Background: a robot's tool turns through 90 degrees at the end of its arm, about a fixed axle between two side plates.

Requirements:
- The side plates are 6 mm aluminium, with their inner faces 68 mm apart. The axle also ties them together, and its fixings must be reached from outside.
- Nothing may stand out beyond the plates' outer faces.
- The turning hub runs on two 6000 ball bearings: bore 10 mm, 8 mm wide, outer faces 66 mm apart, centred between the plates. Their inner rings must not turn on the axle or creep sideways.
- The hub's bore between the bearings is 16 mm.
- Load: up to 1.5 kN across the axle, one swing each way every 10 s. The stops that end the swings stand 27 mm off the middle, one on each side, so a single bearing takes up to 1.25 kN of it.
- Indoor air, no relubrication. Yearly need: 300.

The harder-pressed bearing passes 1.25 kN to a point 5 mm from the nearest side plate. That bends a 10 mm seat, hollow for a thread, with about 68 MPa. C45 takes this easily and grinds well, so the axle is turned from bar, ground on the seats and blackened.

It is 68 mm long and fits between the plates. An M5 thread in each end takes a countersunk screw from outside. The screws pull the plates against the axle's ends, and their heads lie flush. Even if a screw took the whole 1.25 kN in shear alone, it would see about 88 MPa. The threads are 12 mm deep, for 10 mm of screw.

The seats are 10.01 mm, a light press in the inner rings. Between them a 13 mm collar, 50 mm long, sets the bearings' distance and stops them moving inward. It leaves 1.5 mm to the hub's bore all round. Outside each bearing 1 mm of seat remains, so the turning hub cannot rub on the plates.

The model, in FreeCAD:

```python
"""Pivot axle."""

import math

import FreeCAD as App
import Part
from FreeCAD import Vector

LEAD_IN = 0.5
PRESS = 0.01
WRIST_GAP = 68
FLIP_W = WRIST_GAP - 2
UP = Vector(0, 0, 1)
DOWN = Vector(0, 0, -1)
PITCH = {3: 0.5, 4: 0.7, 5: 0.8, 6: 1, 8: 1.25, 10: 1.5, 12: 1.75}


def rod(d, length):
    """A cylinder about the z axis, centred on the origin."""
    return Part.makeCylinder(d / 2, length, Vector(0, 0, -length / 2))


def tapped(m, length, mouth, way):
    """A screw's thread: blind with room for the tap, in a face that looks that way."""
    pitch = PITCH[m]
    depth = math.ceil(length + 2 * pitch)
    thread = Part.makeCylinder(m / 2, depth, mouth, -way)
    core = Part.makeCylinder((m - pitch) / 2, depth + math.ceil(2 * pitch), mouth, -way)
    return thread.fuse(core)


def axle(length, between, collar, depth):
    """Two bearing seats either side of a collar, tapped M5 at both ends."""
    seats = rod(10 + PRESS, length)
    rims = [e for e in seats.Edges if isinstance(e.Curve, Part.Circle)]
    seats = seats.makeChamfer(LEAD_IN, rims)
    body = seats.fuse(rod(collar, between)).removeSplitter()
    holes = [tapped(5, depth, way * (length / 2), way) for way in (UP, DOWN)]
    return body.cut(holes).removeSplitter()


result = axle(WRIST_GAP, FLIP_W - 16, 13, 10)
Part.show(result)
```
